- Holds the bearings of a track's drive shaft on a 10 mm steel plate. Datum: the plate's inboard face. The plate may be bored and drilled to suit.
- Bearings 30 × 62 × 16: one from 64 to 80 mm inboard, one from 6 to 22 mm outboard. Their inner rings are fixed on the shaft; it may float 0.2 mm.
- Seal 45 × 62 × 7 at the inboard end, from 82 to 89 mm.
- The drive wheel turns round it, with an 80 mm opening from 42 to 53 mm inboard and a 160 mm recess from 9 to 42.
- A chain wheel turns from 26 mm outboard.
- Peak loads: 4.1 kN on the inner bearing, 7 kN on the outer.
- Mud and water outside; 100 a year.

The wheel's 80 mm opening sets the outside: 76 mm leaves 2 mm all round and 7 mm of wall over the bearings. The barrel runs from 89 mm inboard to 23 mm outboard, 3 mm short of the chain wheel.

Its outboard end passes through the plate as a pilot. A flange 120 mm across and 15 thick bears on the inboard face and reaches into the wheel's recess. Six M8 threads on a 104 mm circle take screws from outside.

At the flange the inner bearing's load gives 4.1 × 57 = 234 N m, or about 8 MPa, so aluminium is strong enough. The seats are 61.98 mm, slightly tight, so that the rings don't loosen as the aluminium warms. Between them a 56 mm bore leaves two shoulders, the outer one 0.2 mm clear for the float.

Turned from bar, with pilot, flange face and outer seat made in one set-up, so that they run true.

The part in OpenSCAD (millimetres):

```openscad
// Bearing cartridge.

$fn = 180;
eps = 0.01;

LEAD_IN = 0.5;
PLATE_Y = 612;
SHAFT_BEARING_D = 62;
SHAFT_BEARING_W = 16;
SHAFT_BEARING_Y = [532, 618];  // one lies under the track and one beside the chain
SHAFT_FLOAT = 0.2;
CARTRIDGE_Y = [523, 635];
CARTRIDGE_D = 76;
CARTRIDGE_BORE = 56;
CARTRIDGE_SEAT_D = SHAFT_BEARING_D - 0.02;  // N7, so that the rings stay tight in warm aluminium
CARTRIDGE_FLANGE = [120, 15];  // diameter, thickness
CARTRIDGE_BOLT_R = 52;
CARTRIDGE_BOLTS = 6;
CARTRIDGE_THREAD = 8;
CARTRIDGE_CHAMFER = 1;

start = CARTRIDGE_Y[0] - PLATE_Y;
end = CARTRIDGE_Y[1] - PLATE_Y;
inner = SHAFT_BEARING_Y[0] + SHAFT_BEARING_W - PLATE_Y;
outer = SHAFT_BEARING_Y[1] - SHAFT_FLOAT - PLATE_Y;
seat = CARTRIDGE_SEAT_D / 2;
bore = CARTRIDGE_BORE / 2;

module barrel() {
    r = CARTRIDGE_D / 2;
    c = CARTRIDGE_CHAMFER;
    rotate_extrude()
        polygon([[0, start], [r - c, start], [r, start + c],
                 [r, end - c], [r - c, end], [0, end]]);
}

// seats of two 6206 and a seal
module seats() {
    rotate_extrude()
        polygon([[0, start - eps], [seat + LEAD_IN, start - eps],
                 [seat + LEAD_IN, start], [seat, start + LEAD_IN],
                 [seat, inner], [bore, inner], [bore, outer], [seat, outer],
                 [seat, end - LEAD_IN], [seat + LEAD_IN, end],
                 [seat + LEAD_IN, end + eps], [0, end + eps]]);
}

module bolt_holes() {
    depth = CARTRIDGE_FLANGE[1] + 3;
    for (k = [0 : CARTRIDGE_BOLTS - 1])
        rotate([0, 0, k * 360 / CARTRIDGE_BOLTS])
            translate([CARTRIDGE_BOLT_R, 0, -depth])
                cylinder(d = CARTRIDGE_THREAD, h = depth + eps);
}

// the flange's face, which bears on the plate, is z = 0
module cartridge() {
    difference() {
        union() {
            barrel();
            translate([0, 0, -CARTRIDGE_FLANGE[1]])
                cylinder(d = CARTRIDGE_FLANGE[0], h = CARTRIDGE_FLANGE[1]);
        }
        seats();
        bolt_holes();
    }
}

cartridge();
```
